At its rear edge a truck's 4 mm ABS hood is fastened to an upright steel wall by four M6 × 16 screws, and each needs something solid under the hood to screw into, 160 a year in all. From the screw's axis, which runs level through the 5 mm wall, the hood's inner face lies 20.4 mm above at the wall and falls by 1.5° going forward; the deck is 25 mm below the axis. Each fastening carries only its share of a hood under 10 kg, but the screws are undone at every service.

Repeated unscrewing rules out a thread in plastic, so the block is aluminium 6061-T6 and glued under the hood.

It is 50 mm long and 20 mm wide, which gives 1,000 mm² of bond. The upper edge slopes by 1.5° to lie flat against the hood, so the block is 30.4 mm high at the wall and 29.1 mm at its front. It reaches 10 mm below the screw's axis and stays 15 mm off the deck.

The M6 thread runs into the end that faces the wall. That end bears on the wall, so tightening squeezes metal against metal and puts no pull on the glue. The thread is 15 mm deep; the screw reaches 11 mm past the wall.

Cut on its side from 20 mm plate, the laser makes the slope for nothing, and only the thread is left to do.

CAD program (CadQuery, mm):

```python
"""Hood block, drawn on its side: the end at the wall lies on x = 0, forward is -x, y runs up from the screw's axis, and z runs across the block from one side."""

import math
import cadquery as cq

WALL_T = 5
HOOD_T = 4
HOOD_TOP = 1095
HOOD_DRAFT = 1.5
CROWN_Y = 90
HOOD_LUG_T = 20
HOOD_WALL_Y = 265
HOOD_SCREW_Z = 1075
HOOD_BLOCK_L = 50
HOOD_THREAD = 15
PITCH = {3: 0.5, 4: 0.7, 5: 0.8, 6: 1, 8: 1.25, 10: 1.5, 12: 1.75, 16: 2}


def tapped(size, depth, plane):
    """A blind thread that runs against the plane's normal, drilled three pitches deeper."""
    thread = cq.Workplane(plane).circle(size / 2).extrude(-depth)
    drill = cq.Workplane(plane).circle(round(size - PITCH[size], 1) / 2).extrude(-(depth + 3 * PITCH[size]))
    return thread.union(drill)


def under(y):
    return HOOD_TOP + (y - CROWN_Y) * math.tan(math.radians(HOOD_DRAFT)) - HOOD_T - HOOD_SCREW_Z


back = HOOD_WALL_Y - WALL_T
part = (
    cq.Workplane("XY")
    .polyline([(-HOOD_BLOCK_L, -10), (0, -10), (0, under(back)), (-HOOD_BLOCK_L, under(back - HOOD_BLOCK_L))])
    .close()
    .extrude(HOOD_LUG_T)
    .cut(tapped(6, HOOD_THREAD, cq.Plane.named("YZ", origin=(0, 0, HOOD_LUG_T / 2))))
)

result = part
```
